A small toy motor drives a gear train through this piece, which sits directly on the motor's shaft and turns a 30-tooth wheel once for every 30 turns. Measured from the motor's front face, the 2.0 mm knurled shaft ends at 9.5 mm, the motor's nose takes up the first 1.6 mm, and a turning hub crosses the shaft's line at 11.8 mm. The wheel has straight teeth of module 0.5, thinned by 0.07 mm; its axis lies 8.75 mm from the motor face and 10 mm to the side of the shaft. The motor runs at 9,000 rpm in both directions and stalls at about 1.8 mN m. The mesh is greased and enclosed, the wheel is nylon, and the train must not run back when power stops. 200,000 are needed a year.

One turn per tooth means a single start. The wheel's pitch radius is 7.5 mm, so 10 mm centres leave a 2.5 mm pitch radius here. A lead of 1.57 mm on that radius gives 5.7°, shallow enough for greased plastic to hold.

Acetal runs well against nylon and is injection moulded, parted along the axis, with a slide for the bore.

Five and a half turns make it 8.6 mm long. Placed 0.8 mm clear of the crossing hub, it also clears the motor's nose by nearly 0.8 mm and reaches 2.2 mm past the wheel's axis, enough for the teeth in contact.

The 1.95 mm bore presses on the shaft over about 7 mm. Its far end is closed by a 1.2 mm floor, 0.3 mm beyond the shaft. Under the thread, 0.9 mm of wall remains.

The part in CadQuery (millimetres):

```python
"""Worm. Single start, right hand. z = 0 is its closed end, 11 mm from the motor's front face; z runs toward the motor."""

import math
import cadquery as cq

MODULE = 0.5
BACKLASH = 0.08
WORM_R = 2.5
WORM_TURNS = 5.5
WORM_BORE = 1.95
WORM_FLOOR = 1.2


def sin(angle):
    return math.sin(math.radians(angle))


def cos(angle):
    return math.cos(math.radians(angle))


def polar(radius, angle):
    return radius * cos(angle), radius * sin(angle)


WORM_LEAD = math.pi * MODULE

tip, root, flank = WORM_R + MODULE, WORM_R - 1.25 * MODULE, math.tan(math.radians(20))
half = lambda r: (WORM_LEAD / 4 - BACKLASH / 4 + (WORM_R - r) * flank) / WORM_LEAD * 360
radii = [root + (tip - root) * k / 4 for k in range(5)]
section = (
    cq.Workplane("XY")
    .moveTo(*polar(tip, -half(tip)))
    .threePointArc(polar(tip, 0), polar(tip, half(tip)))
    .spline([polar(r, half(r)) for r in radii[-2::-1]], includeCurrent=True)
    .threePointArc(polar(root, 180), polar(root, -half(root)))
    .spline([polar(r, -half(r)) for r in radii[1:]], includeCurrent=True)
    .close()
)
half_turn = section.twistExtrude(WORM_LEAD / 2, 180)
other_turns = cq.Workplane("XY").newObject(
    [
        half_turn.val().moved(cq.Location((0, 0, k * WORM_LEAD / 2), (0, 0, 1), 180 * k))
        for k in range(1, round(2 * WORM_TURNS))
    ]
)
bore = cq.Workplane("XY", origin=(0, 0, WORM_FLOOR)).circle(WORM_BORE / 2).extrude(12 - WORM_FLOOR)
worm = half_turn.union(other_turns).cut(bore)

result = worm
```
